- Front plate of a robot joint, between the driven link and the gear's output ring. Datum: the link's seat, its front face.
- Gear ring: Ø75, bore 61.6, face 3.5 behind. Sixteen M4 link screws pass through both on Ø68, evenly from 0°; angles count anticlockwise as seen from behind.
- On the same circle, four low-head M2.5 screws (head Ø5 × 1.3) at 33.75° and every 90° hold plate and gear ring before the link is on; nothing may stand proud. A 2 mm dowel comes from behind at 78.75° and stands 2 out of the gear ring.
- A cable tube's flange, Ø36.96 × 1.8, lies flush in front with eight M2 on Ø32. The tube is Ø27.8.
- A hardened seal sleeve, Ø30 outside, has to sit from 7.5 to 15 behind.
- The gear's cam spins from 5 behind, with a Ø37 recess; a seal stands in it from 10.3.
- 194 N m, grease behind. Yearly need 1,500.

The link's screws squeeze this plate against a steel ring, so it works mainly in compression and aluminium will do. I turn it from bar in two chuckings, then drill, tap and notch it.

The rim is 3.5 thick. Four notches, 6.6 wide and 1.9 deep, sink the low heads 0.6 below the face and leave 1.6 mm under them. A 1 mm pilot of Ø61.56 centres the plate in the gear ring. The dowel's hole is 2.1, so it only sets the angle.

A hub reaches back into the cam's recess. At Ø36 it clears the spinning wall by 0.5, and it ends 9.8 behind the front face, 0.5 before the seal. It gives the tube's M2 screws 4 mm of thread and holds the sleeve in a 2.3 mm deep seat of Ø29.96, a press fit. Retaining compound in that seat, and liquid gasket between the rim and the gear ring, keep the grease in; the compound also holds the sleeve when the aluminium grows hot and the press slackens. The 28 bore lets the tube slide through, and a 37 recess takes its flange.

CAD program (FreeCAD, mm):

```python
"""Output plate."""

import math

import FreeCAD as App
import Part
from FreeCAD import Vector

OUTPUT_D = 75
EDGE, LEAD, FINE = 0.3, 0.5, 0.2  # broken edge, lead-in, edge of a slim ring
PLAY = 0.04
TIGHT = 0.04
PILOT_L = 1
PITCH = {2: 0.4, 2.5: 0.45, 3: 0.5, 4: 0.7}
TAP_DRILL = {2: 1.6, 2.5: 2.05, 3: 2.5, 4: 3.3}
CLEAR = {2: 2.2, 2.5: 2.7, 3: 3.4, 4: 4.2}
MOUTH = 0.3  # a hole's chamfer is so much wider than the hole
DOWEL_SLIP = 2.1


def at_angle(radius, angle, aside=0):
    """A point so far out along an angle, and so far to the left of that line."""
    a = math.radians(angle)
    return Vector(radius * math.cos(a) - aside * math.sin(a), radius * math.sin(a) + aside * math.cos(a), 0)


def on_circle(diameter, angles):
    return [at_angle(diameter / 2, a) for a in angles]


def evenly(count, start=0):
    return [start + k * 360 / count for k in range(count)]


OUTPUT_PCD = 68
TUBE_PCD = 32
OUTPUT_HOLES = on_circle(OUTPUT_PCD, evenly(16))  # M4, for the driven link
NOTCH_ANGLES = evenly(4, 33.75)
PLATE_SCREWS = on_circle(OUTPUT_PCD, NOTCH_ANGLES)
OUTPUT_DOWEL = on_circle(OUTPUT_PCD, [78.75])
TUBE_SCREWS = on_circle(TUBE_PCD, evenly(8))
INNER_SEAL = (30, 37, 4)
PLATE_T, FLANGE_D, FLANGE_T = 3.5, 37, 1.8
NOTCH_W, NOTCH_DEPTH, NOTCH_FLARE = 6.6, 1.9, 2
GEAR_BORE = 61.6  # pilot in the circular spline
PLATE_HUB_D, PLATE_BORE, PLATE_L = 36, 28, 9.8
FLANGE_THREAD = 4
PLATE_DOWEL_DEPTH = 2.2
SLEEVE_AT = 7.5
PLATE_OUT = [(OUTPUT_D, 0, LEAD), (OUTPUT_D, PLATE_T, FINE), (GEAR_BORE - PLAY, PLATE_T), (GEAR_BORE - PLAY, PLATE_T + PILOT_L, EDGE),
             (PLATE_HUB_D, PLATE_T + PILOT_L), (PLATE_HUB_D, PLATE_L, EDGE)]
PLATE_IN = [(FLANGE_D, 0, FINE), (FLANGE_D, FLANGE_T), (PLATE_BORE, FLANGE_T, EDGE), (PLATE_BORE, SLEEVE_AT),
            (INNER_SEAL[0] - TIGHT, SLEEVE_AT), (INNER_SEAL[0] - TIGHT, PLATE_L, FINE)]

UP, DOWN = Vector(0, 0, 1), Vector(0, 0, -1)


def section(outside, inside):
    """Half section of a turned piece."""
    corners = [*outside, *inside[::-1]]
    places = [Vector(c[0] / 2, 0, c[1]) for c in corners]
    points = []
    for i, corner in enumerate(corners):
        here = places[i]
        if len(corner) == 3:
            for other in (places[i - 1], places[(i + 1) % len(places)]):
                points.append(here + (other - here).normalize() * corner[2])
        else:
            points.append(here)
    return Part.Face(Part.makePolygon(points + points[:1]))


def drilled(at, axis, d, depth):
    """A hole with a chamfered mouth."""
    mouth = Part.makeCone((d + MOUTH) / 2, d / 2, MOUTH / 2, at, axis)
    return mouth.fuse(Part.makeCylinder(d / 2, depth - MOUTH / 2, at + axis * (MOUTH / 2), axis))


def drill_depth(size, depth):
    return depth + 2 * PITCH[size]


def pointed(at, axis, d, depth):
    """The hole that a 118 degree drill leaves."""
    tip = Part.makeCone(d / 2, 0, d / 2 / math.tan(math.radians(59)), at + axis * depth, axis)
    return Part.makeCylinder(d / 2, depth, at, axis).fuse(tip)


def tapped_blind(at, axis, size, depth):
    return drilled(at, axis, size, depth).fuse(pointed(at, axis, TAP_DRILL[size], drill_depth(size, depth)))


def notch_outline():
    """What is left of the plate's face round the four screw notches."""
    r, half, inner = OUTPUT_D / 2, NOTCH_W / 2, OUTPUT_PCD / 2
    # centre of the flare, its middle and its end on the rim, as (out, aside)
    side = half + NOTCH_FLARE
    out = math.sqrt((r - NOTCH_FLARE) ** 2 - side ** 2)
    bend = (math.atan2(side, out) - math.pi / 2) / 2
    middle = (out + NOTCH_FLARE * math.cos(bend), side + NOTCH_FLARE * math.sin(bend))
    rim = (out * r / (r - NOTCH_FLARE), side * r / (r - NOTCH_FLARE))
    edges = []
    for a in NOTCH_ANGLES:
        edges += [
            Part.Arc(at_angle(rim[0], a, -rim[1]), at_angle(middle[0], a, -middle[1]), at_angle(out, a, -half)).toShape(),
            Part.LineSegment(at_angle(out, a, -half), at_angle(inner, a, -half)).toShape(),
            Part.Arc(at_angle(inner, a, -half), at_angle(inner - half, a), at_angle(inner, a, half)).toShape(),
            Part.LineSegment(at_angle(inner, a, half), at_angle(out, a, half)).toShape(),
            Part.Arc(at_angle(out, a, half), at_angle(middle[0], a, middle[1]), at_angle(rim[0], a, rim[1])).toShape(),
            Part.Arc(at_angle(rim[0], a, rim[1]), at_angle(r, a + 45), at_angle(rim[0], a + 90, -rim[1])).toShape(),
        ]
    return Part.Face(Part.Wire(edges))


plate = section(PLATE_OUT, PLATE_IN).revolve(Vector(0, 0, 0), UP, 360)
notches = Part.makeCylinder(OUTPUT_D / 2 + 1, NOTCH_DEPTH).cut(notch_outline().extrude(UP * NOTCH_DEPTH))
plate = plate.cut(notches).removeSplitter()

holes = [drilled(p, UP, CLEAR[4], PLATE_T) for p in OUTPUT_HOLES]
holes += [Part.makeCylinder(CLEAR[2.5] / 2, PLATE_T, p + UP * NOTCH_DEPTH) for p in PLATE_SCREWS]
holes += [tapped_blind(p + UP * FLANGE_T, UP, 2, FLANGE_THREAD) for p in TUBE_SCREWS]
# flat-bottomed, with play for the dowel
holes += [drilled(p + UP * PLATE_T, DOWN, DOWEL_SLIP, PLATE_DOWEL_DEPTH) for p in OUTPUT_DOWEL]

result = plate.cut(holes).removeSplitter()
Part.show(result)
```
